Flight electronics on top of a hexacopter's hub need a light cover against grass and knocks that lifts off for access. It stands on a flat plate 216 mm across; taking that plate's top and the hub axis as datum, the electronics fill 55 x 55 mm from 21.5 to 81.5 mm high, and screw heads on the plate reach out to radius 97 mm. Three posts at 105, 225 and 345 degrees offer M2 threads at radius 103.5 mm, 13 mm up, facing outward and 3 degrees above level; 50 covers are needed a year.

At 50 a year a large thin shell is a job for vacuum forming: one raised tool, and no injection mould to pay off. Polycarbonate takes knocks without cracking.

The shape is a half ball of 104.5 mm radius on a short skirt, 210 mm across at the rim, so it stands just inside the plate's edge and outside all screw heads. A ball has no corners where the sheet would thin most. Over the corners of the electronics, 39 mm from the axis, the inside is 10 + √(103.5² - 38.9²) = 106 mm high, well above the 81.5 mm needed.

The skirt is drafted by 3 degrees, so the shell leaves the tool and its wall meets the post screws squarely. The wall is 1 mm. Three 2.8 mm holes give the M2 screws 0.4 mm of play all round for the tolerances of shell and posts. A 2 mm vent is drilled at the crown.

CAD program (CadQuery, mm):

```python
"""Dome."""

import math
import cadquery as cq

DOME_R, DOME_SKIRT = 104.5, 10
DOME_WALL = 1
DOME_DRAFT = 3
DOME_VENT_D = 2  # at the crown
DOME_HOLE_Z = 13
DOME_HOLE_D = 2.8  # wide enough for the tolerances of dome and posts
POST_ANGLES = (105, 225, 345)


def sin(degrees):
    return math.sin(math.radians(degrees))


def cos(degrees):
    return math.cos(math.radians(degrees))


def tan(degrees):
    return math.tan(math.radians(degrees))


def skirt_r(z, radius=DOME_R):
    """The radius of the dome's skirt at z above its rim."""
    return radius / cos(DOME_DRAFT) + (DOME_SKIRT - z) * tan(DOME_DRAFT)


def skirt_screw(radius):
    """A dome screw's plane at that radius: square to the skirt, with z outward."""
    return cq.Plane(
        origin=(radius, 0, DOME_HOLE_Z),
        xDir=(0, 1, 0),
        normal=(cos(DOME_DRAFT), 0, sin(DOME_DRAFT)),
    )


def dome_solid(radius):
    """A half ball on a drafted skirt, from z = 0 upward."""
    shoulder = (radius * cos(DOME_DRAFT), DOME_SKIRT + radius * sin(DOME_DRAFT))
    return (
        cq.Workplane("XZ")
        .lineTo(skirt_r(0, radius), 0)
        .lineTo(*shoulder)
        .threePointArc(
            (radius * cos(45), DOME_SKIRT + radius * sin(45)),
            (0, DOME_SKIRT + radius),
        )
        .close()
        .revolve(360, (0, 0), (0, 1))
    )


dome = dome_solid(DOME_R).cut(dome_solid(DOME_R - DOME_WALL))

screw_hole = (
    cq.Workplane(skirt_screw(skirt_r(DOME_HOLE_Z)))
    .circle(DOME_HOLE_D / 2)
    .extrude(-DOME_HOLE_D)
)
for angle in POST_ANGLES:
    dome = dome.cut(screw_hole.rotate((0, 0, 0), (0, 0, 1), angle))

vent = cq.Workplane("XY").circle(DOME_VENT_D / 2).extrude(2 * DOME_R)
result = dome.cut(vent)
```
